We need the lower skin of a small racing quadcopter's body, 300 a year. It clamps four arms from below and carries the battery. Datum is the body's centre, y toward the tail.

- The arms lie on its upper face. M3 screws pass up through it at (±15, ±34) and (±6.5, ±21).
- A 2.5 mm dowel stands 1.5 mm out of each arm at (±3, ±24.7) and locates it here.
- A strap 20 mm wide wraps round plate and battery at the middle. At full thrust the battery pulls on it with 31 N.
- At full thrust each motor lifts its arm with 20 N at (±77, ±77), and the arm presses down with about 103 N at its inner screw.
- The arms are 5 mm thick. The same screws clamp a second 2 mm plate on top of them.
- Four screw heads sit above the plate at (±10, -8) and (±10, 12). A 2 mm key must reach them from below before the battery's rubber pad is stuck to the lower face, over the window. For later work on them the strap, which crosses the window below the two heads at y = -8, is pulled out and the pad is peeled off.

Keep it light. It flies outdoors in dry weather.

The plate is a flat skin with holes, so it is laser-cut from 2 mm aluminium 6061-T6.

One window, 24 x 24 and centred at y = 2, lets the key reach all four screw heads until the pad is on, and removes metal that carries little. It leaves a rail 4.5 mm wide on each side of the 33 mm waist. If the strap's 31 N acts at the middle of the 42 mm between the inner screws, the rails see 31 x 42/4 / (2 x 4.5 x 2²/6) = 54 MPa. The arms' 103 N goes straight into the heads of the inner screws, but the two motors at each end also bend the waist, with at most 2 x 20 x 77 = 3080 N mm. This plate and the one above the arms, 7 mm apart between their middles, take that as a pull and a push of 440 N, which adds 440 / (2 x 4.5 x 2) = 24 MPa. The sum, 78 MPa, is far below the alloy's yield of about 275.

At the corners the outline widens to 38 mm, which leaves 4 mm from each outer screw's centre to the edge. Between these ears the ends are cut back to y = ±30.5 to save mass.

Screw holes are 3.2 mm. The dowels do the locating, so their holes are drilled to 2.6 and opened to 3.2 at the upper face, and the plate finds all four dowels easily.

CAD program (OpenSCAD, mm):

```openscad
// Bottom plate.

$fn = 96;

PLATE_T = 2;
M3_HOLE = 3.2;
POST_X = 15;
POST_Y = 34;
EAR_R = 4;  // plate round each outer screw
ROOT_X = 6.5;  // second screw of each arm
ROOT_Y = 21;
DOWEL_X = 3;
DOWEL_Y = 24.7;
DOWEL_HOLE = 2.6;
DOWEL_MOUTH = 3.2;
BOTTOM_WAIST = 16.5;
NOSE_Y = 30.5;  // between the ears the ends are cut back to here
KEY_WINDOW = 24;  // for a key to reach the four screw heads above the plate
WINDOW_R = 3;
STACK_Y = 2;
CORNERS = [[-1, -1], [1, -1], [1, 1], [-1, 1]];
POSTS = [for (s = CORNERS) [s.x * POST_X, s.y * POST_Y]];
ROOTS = [for (s = CORNERS) [s.x * ROOT_X, s.y * ROOT_Y]];
DOWELS = [for (s = CORNERS) [s.x * DOWEL_X, s.y * DOWEL_Y]];
eps = 0.01;

function reversed(list) = [for (i = [len(list) - 1 : -1 : 0]) list[i]];
function unit(v) = v / norm(v);

// Points of the arc of radius r that rounds corner p between its neighbours a and b.
function arc(a, p, b, r) =
    let (
        u = unit(a - p),
        v = unit(b - p),
        half = acos(u * v) / 2,
        centre = p + unit(u + v) * r / sin(half),
        start = p + u * r / tan(half) - centre,
        from = atan2(start.y, start.x),
        turn = (180 - 2 * half) * sign(u.y * v.x - u.x * v.y),
        steps = max(8, ceil($fn * abs(turn) / 360))
    )
    [for (i = [0 : steps]) let (t = from + turn * i / steps) centre + r * [cos(t), sin(t)]];

// A face through corners [x, y, radius].
module outline(corners) {
    n = len(corners);
    xy = [for (c = corners) [c.x, c.y]];
    polygon([
        for (i = [0 : n - 1])
            each arc(xy[(i + n - 1) % n], xy[i], xy[(i + 1) % n], corners[i][2])
    ]);
}

// Corners of the +x half, front to rear, and their mirror images.
function both_sides(half) =
    concat(half, [for (c = reversed(half)) [-c.x, c.y, c[2]]]);

// Corners of the rear +x quarter, from the side to the rear, mirrored both ways.
function four_ways(quarter) =
    both_sides(concat([for (c = reversed(quarter)) [c.x, -c.y, c[2]]], quarter));

module lower_plate_outline(waist) {
    x = POST_X + EAR_R;
    y = POST_Y + EAR_R;
    outline(four_ways([
        [waist, ROOT_Y, 20],
        [x, POST_Y - EAR_R, 6],
        [x, y, 3.9],
        [POST_X - EAR_R, y, 3.9],
        [POST_X - EAR_R, NOSE_Y, 3]
    ]));
}

// Through hole with a 90 degree countersink in the top of the plate.
module dowel_hole() {
    sink = (DOWEL_MOUTH - DOWEL_HOLE) / 2;
    translate([0, 0, -eps])
        cylinder(d = DOWEL_HOLE, h = PLATE_T + 2 * eps);
    translate([0, 0, PLATE_T - sink])
        cylinder(r1 = DOWEL_HOLE / 2, r2 = DOWEL_MOUTH / 2 + eps, h = sink + eps);
}

difference() {
    linear_extrude(PLATE_T)
        difference() {
            lower_plate_outline(BOTTOM_WAIST);
            translate([0, STACK_Y])
                offset(r = WINDOW_R)
                    square(KEY_WINDOW - 2 * WINDOW_R, center = true);
            for (p = concat(POSTS, ROOTS))
                translate(p)
                    circle(d = M3_HOLE);
        }
    for (p = DOWELS)
        translate(p)
            dowel_hole();
}
```
